A clear cover protects the coloured, lit ear on each side of a toy robot's head, 60,000 a year, and must not come off in a child's hand or in an 850 mm drop. Along the ear's axis, from the head's middle, the coloured part has a flange ending at x 49.1 and a domed body 39.9 mm across that reaches x 61; a surrounding ring, fitted afterwards from outside, has a 47.3 mm bore that narrows between x 52.4 and 53.9 to an opening of 44.4 mm, and its outer face is at x 55.6. The head's shells then close on the ring: its 55 mm flange lies behind their 53.1 mm opening, and their ribs back the coloured part.

The ring goes on after the cover, and the head's shells then hold the ring, so it can trap the cover without glue or screws. I give the dome a skirt 47 mm across, wider than the ring's 44.4 mm opening. The skirt stands on the coloured part's flange at x 49.1 and steps in at x 53.9 behind the ring's lip.

The visible part is 44 mm across and reaches x 64.2. Its wall is 1.5 mm, which leaves 1.7 mm over the coloured dome at the tip, so a light knock does not reach it. The flattened curve gives fingers no edge to pull on.

Clear polycarbonate is tough enough for a part that may land first. It is moulded in a polished cavity. The gate is on the skirt, on a flat about 0.53 mm deep, where the ring hides the scar and does not rub on it.

The model, in CadQuery:

```python
"""Ear dome. Its z is the ear's axis, the brief's x, with zero at the head's middle."""

import cadquery as cq

GATE_SINK = 0.45
EAR_FROM = 47.4
EAR_FLANGE_T = 1.7
EAR_FACE_X = 55.6
DOME_D, DOME_TIP_X, DOME_T, DOME_SKIRT_D, DOME_STEP_X = 44, 64.2, 1.5, 47, 53.9


def gate_flat(r, foot, lean=-1):
    """Sinks the scar of a gate on +x below the bore that the piece sits in."""
    return (
        cq.Workplane("XY", origin=(0, 0, -1))
        .box(3, 16, 9, centered=(False, True, False))
        .rotate((0, 0, 0), (0, 1, 0), lean)
        .translate((r - GATE_SINK, 0, foot))
    )


def dome_curve(r, base, tip):
    """A flattened dome, from its rim to its middle."""
    return [(r * a, base + (tip - base) * b) for a, b in ((1, 0), (0.93, 0.32), (0.81, 0.62), (0.66, 0.82), (0.46, 0.94), (0.22, 0.99), (0, 1))]


r, skirt, foot = DOME_D / 2, DOME_SKIRT_D / 2, EAR_FROM + EAR_FLANGE_T
outer = dome_curve(r, EAR_FACE_X, DOME_TIP_X)
inner = dome_curve(r - DOME_T, EAR_FACE_X - 0.4, DOME_TIP_X - DOME_T)[::-1]

dome = (
    cq.Workplane("XZ")
    .moveTo(skirt - 1.7, foot)
    .lineTo(skirt + 0.05, foot)
    .lineTo(skirt, DOME_STEP_X - 1.5)
    .lineTo(skirt - 0.7, DOME_STEP_X)
    .lineTo(r + 0.05, DOME_STEP_X)
    .lineTo(*outer[0])
    .spline(outer[1:], includeCurrent=True)
    .lineTo(*inner[0])
    .spline(inner[1:], includeCurrent=True)
    .lineTo(r - DOME_T + 0.1, DOME_STEP_X - 1.4)
    .close()
    .revolve(360, (0, 0, 0), (0, 1, 0))
    .cut(gate_flat(DOME_SKIRT_D / 2, EAR_FROM))
)

result = dome
```
